The front and sides of an incubator cabinet, 600 a year, are 800 mm wide, 550 deep and 72 to 845 above the floor; front points are (x, z) from the middle, side points (y, z), top points (x, y). A chamber at 120 °C, 695.4 x 558.4 with R51 corners about z 523, lagged from x -376 to 374, enters from behind and hangs on M4 screws in insulating spacers at (347/359, 238/808) and (-369.5, 492/570), yet outside metal must stay below 60 °C. In front come base screws M6 (±280, 103), lower hinge M6 (350/374, 108), a 20 mm grommet (356, 168), an M8 sensor (-355, 809) and 12 mm sockets (±315, 102); on top the lid (±384, 110/310/510 and 0/±300, 18) and upper hinge (384, 30/55); behind, a panel (±388, 150/470/790); at the sides M10 eyes (55/495, 103), and left a 28.5 x 22 switch (73, 820) and M4 strike (9/20, 482).

A hot chamber has to sit in a cool front, so the mouth is cut 701.4 x 564.4 mm. That leaves 3 mm all round, and at 120 °C the chamber grows by only 695 x 0.000017 x 100 / 2 = 0.6 mm a side. The two edges never touch.

Front and sides are one sheet of 1.52 mm DC01 steel, laser cut and bent, so there is no seam at the front corners. Bottom, top and rear stay open: the case is lowered over its base, and the chamber slides in from behind. The rear flanges are 22 mm wide for the panel's screws. They leave 756 mm between them, so the lagged chamber passes with at least 2 mm a side.

The top edges turn in by 30 mm to carry lid and hinge, and are mitred at the front corners. Lid and back panel use 3.5 mm tapping screws in 2.8 mm holes, which need no nuts. The M6 holes are 6.6 mm, for some play against the base.

CAD program (build123d, mm):

```python
"""Case."""

from build123d import *

T18 = 1.21
T16 = 1.52
T14 = 1.9
T11 = 3.04
THICK_PLATE = 6.35
PILOT = 2.8
WIDTH, DEPTH, BOTTOM, TOP = 800, 550, 72, 845
HALF = WIDTH / 2
TOP_FLANGE = 30
REAR_FLANGE = 22
BACK = DEPTH + T16
BALL_STUDS = [(-315, 102), (315, 102)]  # x, z
SWITCH_Y, SWITCH_Z = 73, 820
CABLE_X, CABLE_Z = 356, 168
ROOM_W = 693
ROOM_H = 556
ROOM_R = 50
FLOOR = 245
ROOM_Z = FLOOR + ROOM_H / 2
MOUTH_GAP = 3
REED = (-355, 809)
LEAF_UP = 294
KEEPER_X = -369.5
KEEPER_Z = 531
HANDLE_Z = 482
STRIKE = (25, 16, 22)
UP, DOWN, FORE, AFT, LEFT, RIGHT = (0, 0, 1), (0, 0, -1), (0, -1, 0), (0, 1, 0), (-1, 0, 0), (1, 0, 0)
BELOW = (Align.CENTER, Align.CENTER, Align.MAX)
CUT = Mode.SUBTRACT
SIDES = (-1, 1)


def at(x, y, z, out=UP):
    """A place whose own z points along out; on an upright face its own y points up."""
    return Location(Plane((x, y, z), x_dir=RIGHT if out[2] else (-out[1], out[0], 0), z_dir=out))


STRIKE_PLACE = at(-HALF, STRIKE[0] / 2, HANDLE_Z, LEFT)
SWITCH = at(-HALF, SWITCH_Y, SWITCH_Z, LEFT)
REED_PLACE = at(REED[0], 0, REED[1], AFT)
CASE_GROMMET = at(CABLE_X, 0, CABLE_Z, FORE)
CASE_SCREWS = [at(s * x, y, 103, out) for x, y, out in ((280, 0, FORE), (338, BACK, AFT)) for s in SIDES]
LIFTING_EYES = [at(s * HALF, y, 103, (s, 0, 0)) for s in SIDES for y in (55, DEPTH - 55)]  # M10 eye bolts pass through here into threads in the base
TOP_SCREWS = [at(x, y, TOP + T16) for x, y in [*[(s * 384, y) for s in SIDES for y in (110, 310, 510)], *[(x, y) for x in (-300, 0, 300) for y in (18, DEPTH - 16)]]]
BACK_SCREWS = [at(s * 388, BACK, z, AFT) for s in SIDES for z in (150, 470, 790)]
STRIKE_HOLES = [at(x, 0, 0, DOWN) for x in (-7.5, 3.5)]
STRIKE_SCREWS = [STRIKE_PLACE * hole * Pos(Z=T16) for hole in STRIKE_HOLES]
UPPER_HINGE_SCREWS = [at(384, y, TOP + THICK_PLATE) for y in (30, 55)]
LOWER_HINGE_SCREWS = [at(x, -THICK_PLATE, 108, FORE) for x in (350, 374)]
PIVOT_SCREWS = [at(x, -T11, ROOM_Z + s * (LEAF_UP - 9), FORE) for s in SIDES for x in (347, 359)]
KEEPER_SCREWS = [at(KEEPER_X, -T14, KEEPER_Z + s * 39, FORE) for s in SIDES]


def drill(d, places, depth=15):
    with Locations(*places):
        Cylinder(d / 2, depth, align=BELOW, mode=CUT)


def outline(*corners):
    """A polygon; a corner's third number rounds it."""
    with BuildSketch() as shape:
        with BuildLine():
            Polyline([c[:2] for c in corners], close=True)
        make_face()
        for x, y, r in (c for c in corners if len(c) == 3):
            fillet(shape.vertices().sort_by_distance((x, y, 0))[0], r)
    return shape.sketch


def bent(t, *corners):
    """The section of a bent sheet that lies left of a line of corners; a third number is an inside radius other than t."""
    points = [Vector(c[:2]) for c in corners]
    normals = [Vector(UP).cross(b - a).normalized() for a, b in zip(points, points[1:])]
    near, far = [], []
    for corner, p, a, b in zip(corners, points, normals[:1] + normals, normals + normals[-1:]):
        q, turn, r = p + (a + b) * t / (1 + a.dot(b)), a.cross(b).Z, (*corner, t)[2]
        size = 3 if abs(turn) > 1e-6 else 2
        near.append((p.X, p.Y, r + t * (turn > 0))[:size])
        far.append((q.X, q.Y, r + t * (turn < 0))[:size])
    return outline(*near, *reversed(far))


def prism(plane, shape, start, end, mode=Mode.ADD, taper=0):
    """Extrudes a shape between two heights over a plane."""
    with BuildSketch(plane.offset(start)) as sketch:
        add(shape)
    extrude(sketch.sketch, end - start, dir=plane.z_dir, mode=mode, taper=taper)


def window(w, h, x=0, y=0, r=0):
    return outline(*[(x + s * w / 2, y + t * h / 2, r)[:3 if r else 2] for s, t in ((-1, -1), (1, -1), (1, 1), (-1, 1))])


def mirrored(*half):
    """A line of corners from left to right, from its right half."""
    return [(-x, *rest) for x, *rest in reversed(half)] + list(half)


def room(grow):
    """The chamber's section, grown all round."""
    return window(ROOM_W + 2 * grow, ROOM_H + 2 * grow, 0, ROOM_Z, ROOM_R + grow)


edge = 2 * T16
with BuildPart() as case:
    prism(Plane.XY, bent(T16, *mirrored((HALF, 0), (HALF, DEPTH), (HALF - REAR_FLANGE, DEPTH))), BOTTOM, TOP - edge)
    prism(Plane.YZ, bent(T16, (TOP_FLANGE, TOP), (0, TOP), (0, TOP - 10)), edge + 0.5 - HALF, HALF - edge - 0.5)
    for s in SIDES:
        flange = [(s * HALF, TOP - 10), (s * HALF, TOP), (s * (HALF - TOP_FLANGE), TOP)][::s]
        prism(Plane.XZ, bent(T16, *flange), edge + 0.5 - DEPTH, -edge - 0.5)
        with Locations(Pos(s * HALF, 0, TOP) * Rot(Z=-45 * s)):
            Box(100, 0.5, 2 * T16, mode=CUT)  # mitre
    drill(PILOT, TOP_SCREWS + BACK_SCREWS)
    drill(6.6, CASE_SCREWS + LOWER_HINGE_SCREWS)
    drill(6.4, UPPER_HINGE_SCREWS)
    drill(4.5, PIVOT_SCREWS + KEEPER_SCREWS + STRIKE_SCREWS)
    drill(8.4, [REED_PLACE * Pos(Z=T16)])
    drill(12, [at(x, 0, z, FORE) for x, z in BALL_STUDS] + LIFTING_EYES)
    drill(20, [CASE_GROMMET])
    prism(Plane.XZ, room(T18 + MOUTH_GAP), -T16, 0, CUT)
    prism(Plane(SWITCH), window(28.5, 22), -T16, 0, CUT)

result = case.part
```
